We need the roof over a mower's engine: it lets cooling air through, keeps hands and branches out, and comes off without tools.

The roof line is level for 417 mm, then falls 14 degrees at the front and 20 at the rear. Side plates, 844 mm apart over their outer faces, support the level part. The front hood begins 38 mm down its slope and has M6 threads 112 mm down. The rear cover begins 103 mm down and has them 122 mm down. Both rows are at 0 and ±365 mm from the middle.

The fuel cap is 64 mm wide. With the cutter raised for refuelling it lies 201 mm behind the front crease, 287 mm to the near side and 20 mm below the roof. It must be reached with the roof on. 200 a year.

One sheet of 1.5 mm DC01, creased twice, follows the roof line and needs no frame. It is 840 mm wide. Each sloping end is 142 mm long, so it overlaps the hood by 104 mm and the rear cover by 39. Six 6.6 mm holes take thumb knobs.

For air it has 8 mm holes at a 14 mm pitch, which opens about 30 per cent of the field and keeps fingers out. That makes nearly 3,000 holes, so the sheet is turret punched: one stroke each with a single round tool.

A notch 130 mm wide is cut in from the near edge, from 150 to 280 mm behind the front crease and 235 deep. It passes the cap on both sides and reaches 70 mm beyond it, enough for a hand and a can's spout. Its corners are well rounded, and only whole holes are punched beside it.

The model, in CadQuery:

```python
"""Top screen. x runs rearward from a point 188 mm behind the front crease, y from the middle toward the far side, and z up from 562 mm below the level roof line."""

import math
import cadquery as cq


def polar(radius, degrees, centre=(0, 0)):
    return centre[0] + radius * math.cos(math.radians(degrees)), centre[1] + radius * math.sin(math.radians(degrees))


COVER_T = 1.5
CLEAR = {4: 4.5, 5: 5.5, 6: 6.6, 8: 9, 10: 10.5, 12: 13}
TOP_Z = 562
TOP_FRONT_X = -188
TOP_REAR_X = 229
NOSE_SLOPE = 14
TAIL_SLOPE = 20
SCREEN_Y, SCREEN_FRONT, SCREEN_REAR, SCREEN_BORDER = 420, 142, 142, 16
SCREEN_HOLE, SCREEN_PITCH = 8, 14
FILLER_NOTCH_X, FILLER_NOTCH_Y, FILLER_NOTCH_R, FILLER_MOUTH_R = (-38, 92), -185, 30, (25, 60)
SCREEN_KNOBS_Y, FRONT_KNOBS, REAR_KNOBS = (-365, 0, 365), 112, 122


def folded(crease, before, after, inset, t):
    """The section of a folded sheet, t thick above the crease, reaching inset from it at the angles before and after; its inner radius is t."""
    n0, n1 = before + 90, after - 90
    middle = (n0 + n1) / 2
    centre = polar(t / math.cos(math.radians((n1 - n0) / 2)), middle + 180, crease)
    start, end = polar(inset, before, crease), polar(inset, after, crease)
    return (
        cq.Workplane("XZ")
        .moveTo(*start)
        .lineTo(*polar(t, n0, centre))
        .threePointArc(polar(t, middle, centre), polar(t, n1, centre))
        .lineTo(*end)
        .lineTo(*polar(t, n1, end))
        .lineTo(*polar(2 * t, n1, centre))
        .threePointArc(polar(2 * t, middle, centre), polar(2 * t, n0, centre))
        .lineTo(*polar(t, n0, start))
        .close()
    )


def skin(at, degrees):
    """A plane on the body's skin through (x, z): its x runs along the skin at that angle."""
    along, out = polar(1, degrees), polar(1, degrees + 90)
    return cq.Plane(origin=(at[0], 0, at[1]), xDir=(along[0], 0, along[1]), normal=(out[0], 0, out[1]))


def staggered(x0, x1, y0, y1, pitch):
    """Hole centres of a 60 degree perforation within a field; its rows run along y."""
    step = round(pitch * math.sin(math.radians(60)))
    rows, half = int((x1 - x0) // step) + 1, int((y1 - y0) // pitch)
    return [((x0 + x1) / 2 + (i - (rows - 1) / 2) * step, (y0 + y1) / 2 + j * pitch / 2) for i in range(rows) for j in range(-half, half + 1) if (i + j) % 2 == 0]


SCREEN_FRONT_PLANE, SCREEN_TOP_PLANE, SCREEN_REAR_PLANE = skin((TOP_FRONT_X, TOP_Z), NOSE_SLOPE), skin((0, TOP_Z), 0), skin((TOP_REAR_X, TOP_Z), -TAIL_SLOPE)

t, y, inset, keep = COVER_T, SCREEN_Y, 2, SCREEN_HOLE / 2 + 5
(x0, x1), field = FILLER_NOTCH_X, (SCREEN_BORDER - y, y - SCREEN_BORDER)


def beside(gap, p, r):
    return math.hypot(max(r - gap, 0), max(r - y - p[1], 0)) < r - keep


def whole(p):
    return p[1] >= FILLER_NOTCH_Y + keep or beside(x0 - p[0], p, FILLER_MOUTH_R[0]) or beside(p[0] - x1, p, FILLER_MOUTH_R[1])


# level top, with the filler notch in its near edge
holes = [p for p in staggered(TOP_FRONT_X + 11, TOP_REAR_X - 11, *field, SCREEN_PITCH) if whole(p)]
r, (r0, r1) = FILLER_NOTCH_R, FILLER_MOUTH_R
screen = (
    cq.Workplane(SCREEN_TOP_PLANE)
    .moveTo(TOP_FRONT_X + inset, -y)
    .lineTo(x0 - r0, -y)
    .radiusArc((x0, r0 - y), -r0)
    .lineTo(x0, FILLER_NOTCH_Y - r)
    .radiusArc((x0 + r, FILLER_NOTCH_Y), r)
    .lineTo(x1 - r, FILLER_NOTCH_Y)
    .radiusArc((x1, FILLER_NOTCH_Y - r), r)
    .lineTo(x1, r1 - y)
    .radiusArc((x1 + r1, -y), -r1)
    .lineTo(TOP_REAR_X - inset, -y)
    .lineTo(TOP_REAR_X - inset, y)
    .lineTo(TOP_FRONT_X + inset, y)
    .close()
    .pushPoints(holes)
    .circle(SCREEN_HOLE / 2)
    .extrude(t, clean=False)
)

# sloping front and rear
for plane, (a, b), span, knobs in (
    (SCREEN_FRONT_PLANE, (-SCREEN_FRONT, -inset), (9 - SCREEN_FRONT, -11), -FRONT_KNOBS),
    (SCREEN_REAR_PLANE, (inset, SCREEN_REAR), (11, SCREEN_REAR - 9), REAR_KNOBS),
):
    fixings = [(knobs, at) for at in SCREEN_KNOBS_Y]
    holes = [p for p in staggered(*span, *field, SCREEN_PITCH) if min(math.dist(p, q) for q in fixings) > SCREEN_PITCH]
    panel = (
        cq.Workplane(plane)
        .moveTo((a + b) / 2, 0)
        .rect(b - a, 2 * y)
        .pushPoints(fixings)
        .circle(CLEAR[6] / 2)
        .pushPoints(holes)
        .circle(SCREEN_HOLE / 2)
        .extrude(t, clean=False)
    )
    screen = screen.union(panel, clean=False)

# creases
for crease, before, after in (((TOP_FRONT_X, TOP_Z), 0, NOSE_SLOPE + 180), ((TOP_REAR_X, TOP_Z), -TAIL_SLOPE, 180)):
    screen = screen.union(folded(crease, before, after, inset, t).extrude(y, both=True), clean=False)

result = screen.clean()
```
